- The flange at the foot of a gantry's lifting ram, to which grippers are bolted.
- Datum: the ram's axis.
- Gripper: six M8 on a 330 mm circle, the first on the x axis; two 10 H7 pins on the same circle, on the y axis; four M10 on a 360 mm square; a 90 mm centre opening. The gripper lies flat on the underside.
- Above: a 120 mm square tube, welded on, with two ribs on each side. Two buffer posts with M8 threads stand at x = ±114.
- The underside must be square to the rails on the ram.
- Load: 50 kg, with its centre 0.5 m below, braked at 9 m/s²: 225 N m.
- Room: 260 mm each way from the axis.
- 40 a year.

Squareness can't survive welding, so it is made afterwards. The plate is laser-cut from 12 mm S235, welded to the ram and stress relieved. Then its underside is milled square to the rail seats, down to 9.5 mm, and the holes are made in that finished face.

A 480 mm square leaves 55 mm outside the M10 holes. The corners are rounded to 80 mm, which trims metal that carries nothing and still leaves over 45 mm around those holes.

The gripper's screws see little: 225 N m over six M8 on a 165 mm radius is about 0.5 kN on the worst. Threads straight through 9.5 mm suffice, without nuts.

The two post screws come from below and are countersunk, so nothing stands in the gripper's way. Edges and hole mouths are broken by 0.5 mm for the hands that change grippers.

CAD program (CadQuery, mm):

```python
"""Tool plate."""

import cadquery as cq

PLATE = 20
MEDIUM = 15
ARRIS = 0.5  # broken off the cut edges and hole mouths that a hand meets, on pieces that aren't tumbled
GUIDE_20_HEIGHT = 30  # a profile rail and its flanged ball block, ISO 12090-1
RAM_PAD = 4.5
RAM_W = 120
TOOL_W = 480
TOOL_R = 80
TOOL_HOLE_D = 90
TOOL_PCD, TOOL_SQUARE, TOOL_PIN_D = 330, 360, 10  # two H7 pin holes in the milled face locate the gripper
GUN_WAY_DEPTH = 3
SHIM_T = 0.5  # picked from 0.3 to 0.8, to set the blocks to the ram's width
TOOL_T = 9.5
CHEEK_IN = RAM_W / 2 + RAM_PAD + GUIDE_20_HEIGHT + SHIM_T
BOX_HALF = CHEEK_IN + PLATE
POST_X = (CHEEK_IN + GUN_WAY_DEPTH + BOX_HALF + MEDIUM) / 2  # the buffers on the posts land squarely on the side walls of the carriage that guides the ram and the 15 mm plates screwed outside them, beside the grease nipples
CLEARANCE = {5: 5.5, 6: 6.6, 8: 9, 10: 11, 12: 13.5, 16: 18}  # ISO 273
SUNK_HEAD = 2.24  # ISO 10642: head over thread

plate = (
    cq.Workplane("XY")
    .rect(TOOL_W, TOOL_W)
    .extrude(TOOL_T)
    .edges("|Z")
    .fillet(TOOL_R)
    .faces(">Z")
    .workplane()
    .hole(TOOL_HOLE_D)
    .polarArray(TOOL_PCD / 2, 0, 360, 6)
    .hole(8)
    .rarray(TOOL_SQUARE, TOOL_SQUARE, 2, 2)
    .hole(10)
    .polarArray(TOOL_PCD / 2, 90, 360, 2)
    .hole(TOOL_PIN_D)
    .faces("|Z")
    .edges()
    .chamfer(ARRIS)
)

result = (
    plate.faces("<Z")
    .workplane(origin=(0, 0, 0))
    .pushPoints([(-POST_X, 0), (POST_X, 0)])
    .cskHole(CLEARANCE[8], round(SUNK_HEAD * 8, 1), 90)
)
```
